A bottle-top pump sends its liquid either to the tip or back to the bottle through a hand-turned plug. This body holds the plug and pushes into the pump. Datum: the plug's vertical axis; y runs toward the pump, z counts from the bottle's rim.

- Plug: PTFE, 8.08 mm, sealing by interference. Its collar rests at z = 38.8 and a clip at z = 8. Its cross hole is at z = 23.5. A flat on its side, z = 11.5 to 25, joins the two pump ports when the plug is turned to send liquid back.
- Pump sockets: 8 mm. The upper, z = 23.5, ends at y = 30. The lower, z = 13, is crossed by a 2.9 mm duct at y = 28.5, which must stay open.
- Outlet: M8 x 1 nut and ferrule, flat face at y = -14, z = 23.5.
- Two ribs of the cover hold the body in: x = 6.8 to 10.8 on each side, rear faces at y = -1.2 to -1.3, above z = 17.5.
- 1 bar; dilute acids, alkalis, ethanol. Pulled out by hand for rinsing with 25 N or less. 4,000 a year.

The body needs the resistance of PTFE in a shape too branched to turn cheaply. PFA gives that and can be moulded. Slides form the bore and ports; the bore is then reamed to 8 mm and the spigots are milled to size, since both seal by interference.

A full-length tight spigot would be hard to pull out. Each one therefore seals on a land only 2.5 mm long, 8.09 mm across, behind a tapered nose; the rest is 7.8 mm. The upper spigot is 30 mm long. The lower stops at 27 mm, short of the crossing duct.

The barrel is 13 mm across, leaving 2.5 mm round the plug. At 1 bar the pressure pushes with about 5 N on an 8 mm spigot. Two wings, 2 mm thick and reaching 8.8 mm to each side, pass that to the ribs and give fingers a hold. In front, the threaded spout ends in a flat face for the ferrule.

The part in build123d (millimetres):

```python
"""Valve body."""

from math import radians, tan
from build123d import *

DRAFT = 0.6
GRIP = 0.09
CUT = Mode.SUBTRACT
LAND = 2.5
SIDES = (-1, 1)
DUCT_D = 3
RISER_Y = 12.5
FEED_Z = 23.5
RETURN_Z = 13
SPIGOT_D = 8
SOCKET_Y = 11
VALVE_Y = -41
PLUG_D = 8
VALVE_D = 13
VALVE_Z = (8, 38.8)
OUTLET_L = 14
NUT_THREAD = 8
SPIGOTS, WING, WING_Z = [(FEED_Z, -VALVE_Y - SOCKET_Y), (RETURN_Z, -VALVE_Y - RISER_Y - DUCT_D / 2)], (8.8, 2), (13, 34)  # spigots: height, length


def lean(height):
    """How far a drafted wall moves in over its height."""
    return abs(height) * tan(radians(DRAFT))


def turned(*profile, mode=Mode.ADD):
    """A feature revolved about z from (radius, z) corners."""
    add(Solid.revolve(Face(Wire.make_polygon([(r, 0, z) for r, z in profile])), 360, Axis.Z), mode=mode)


def round_(d, z0, z1, draft=0, mode=Mode.ADD):
    """A boss or hole, d across at z0; draft 1 narrows it toward z1, -1 widens it."""
    turned((0, z0), (d / 2, z0), (d / 2 - draft * lean(z1 - z0), z1), (0, z1), mode=mode)


def pad(w, h, z0, z1, draft=0, r=0, mode=Mode.ADD):
    """The same with a rectangle of corner radius r."""
    wide, narrow, more = (z0, z1, 0) if draft >= 0 else (z1, z0, -draft * lean(z1 - z0))
    face = Face.make_rect(w + 2 * more, h + 2 * more, Plane((0, 0, wide), (1, 0, 0), (0, 0, narrow - wide)))
    face = face.fillet_2d(r + more, face.vertices()) if r else face
    way = Vector(0, 0, narrow - wide)
    add(Solid.extrude_taper(face, way, abs(draft) * DRAFT) if draft else Solid.extrude(face, way), mode=mode)


FORWARD = Rot(X=90)
ACROSS = Plane.YZ.location
stock = 0

shank, land = SPIGOT_D / 2 - 0.1, (SPIGOT_D + GRIP + stock) / 2
with BuildPart() as body:
    round_(VALVE_D, *VALVE_Z)
    with Locations(Pos(Z=sum(WING_Z) / 2) * ACROSS):  # wings, for the cover's ribs and for the fingers that pull it out
        for k in SIDES:
            pad(WING[1], WING_Z[1] - WING_Z[0], 0, k * WING[0], 1)
    with Locations(Pos(Z=FEED_Z) * FORWARD):
        round_(NUT_THREAD, 0, OUTLET_L)
        round_(2.6, OUTLET_L, 0, 1, CUT)
    for z, length in SPIGOTS:
        with Locations(Pos(0, length, z) * FORWARD):
            turned((0, 0), (shank - 0.2, 0), (land, 0.6), (land, 0.6 + LAND), (shank, 0.6 + LAND), (shank, length - 1), (0, length - 1))
            round_(3.5, 0, length, 1, CUT)
    round_(PLUG_D - stock, *VALVE_Z[::-1], stock > 0, CUT)

result = body.part
```
